Two identical panels, one above the other, close the back of a bin shed and brace it sideways; this is that panel. They meet 559 mm above the ground. The posts beside them are 640 mm apart, and carry M5 threaded inserts whose heads stand 1 mm proud, 12.5 mm in front of the posts' rear faces. For each panel there are two inserts a side, 128.75 and 386.25 mm from the meeting line. A rail crosses 516 mm above that line. A sideways push of 34 N at the top of the shed passes through both panels. They stand in the weather, and 6,000 are made a year.

One shape has to serve above and below, so every hole pattern is symmetrical and the lower panel is the upper one turned round.

It is a tray of 0.5 mm galvanised sheet, bought painted, punched and folded: 638 mm wide to lie on the insert heads, 515 mm high and 22 mm deep. The upper panel ends 1 mm below the rail.

The two trays bolt together through their meeting flanges, with five 5.5 mm holes at the middle and at 190 and 305 mm to each side. The doubled flange then works as a rib across the middle of the back.

Posts hold the side flanges and the twin panel holds the seam, so only the fourth flange has a free edge. It alone gets an 8 mm lip.

Bracing loads are small: 34 N × 1.075 m / 0.665 m over four screws is 14 N each.

CAD program (CadQuery, mm):

```python
"""Back panel. The origin is the middle of its outer face, and z points into the shed. The seam is at -y; the lower panel is the upper one turned round."""

import cadquery as cq

WIDTH = 690
TUBE = 25
CLEAR = {4: 4.5, 5: 5.5, 6: 6.6, 10: 10.5}
RIVNUT_HEAD = {5: 1, 6: 1.5}
T = 0.5
LAP_PLAY = 0.3  # the y flanges end this much, and one sheet thickness, short of the x flanges
LIP = 8
RELIEF = LIP + 1  # the ends of the last two folds are slit, so that the brake's punch clears the lip
PANEL_DEEP = 22
PANEL_SET_IN = 1
SCREW_DEEP = TUBE / 2 - PANEL_SET_IN
POST_AND_NUT = TUBE + RIVNUT_HEAD[5]  # the flanges lie on the heads of the rivet nuts
BACK_W, BACK_H = WIDTH - 2 * POST_AND_NUT, 515
BACK_SCREWS = (-BACK_H / 4, BACK_H / 4)
SEAM_BOLTS = (-305, -190, 0, 190, 305)


def tray(w, h, deep, t=T):
    """A skin with four flanges, bent to an inside radius of t. The +y flange has a lip that turns inward."""
    bend = 2 * t
    low = deep - t - LAP_PLAY
    up = (True, True, False)

    # The skin with its x flanges
    x_inside = cq.Workplane(origin=(0, 0, t)).box(w - 2 * t, h, deep, centered=up).edges("|Y and <Z").fillet(t)
    x_fold = (
        cq.Workplane()
        .box(w, h - 2 * bend, deep, centered=up)
        .edges("|Y and <Z")
        .fillet(bend)
        .cut(x_inside)
    )
    slits = (
        cq.Workplane()
        .rarray(w - bend, h - RELIEF - 2 * bend, 2, 2)
        .rect(bend, RELIEF)
        .extrude(bend)
    )

    # The skin with its y flanges
    y_inside = (
        cq.Workplane(origin=(0, 0, t))
        .box(w, h - 2 * t, low - 2 * t, centered=up)
        .edges("|X and (<Z or >Y)")
        .fillet(t)
    )
    mouth = cq.Workplane(origin=(0, -h / 2 + t, bend)).box(w, h - t - LIP, deep, centered=(True, False, False))
    y_fold = (
        cq.Workplane()
        .box(w - 2 * bend, h, low, centered=up)
        .edges("|X and (<Z or >Y)")
        .fillet(bend)
        .cut(y_inside)
        .cut(mouth)
    )
    return x_fold.cut(slits).union(y_fold)


screw_holes = (
    cq.Workplane("YZ", origin=(0, 0, SCREW_DEEP))
    .pushPoints([(y, 0) for y in BACK_SCREWS])
    .circle(CLEAR[5] / 2)
    .extrude(BACK_W, both=True)
)
seam_holes = (
    cq.Workplane("XZ", origin=(0, -BACK_H / 2, SCREW_DEEP))
    .pushPoints([(x, 0) for x in SEAM_BOLTS])
    .circle(CLEAR[5] / 2)
    .extrude(-2 * T)
)

result = tray(BACK_W, BACK_H, PANEL_DEEP).cut(screw_holes).cut(seam_holes)
```
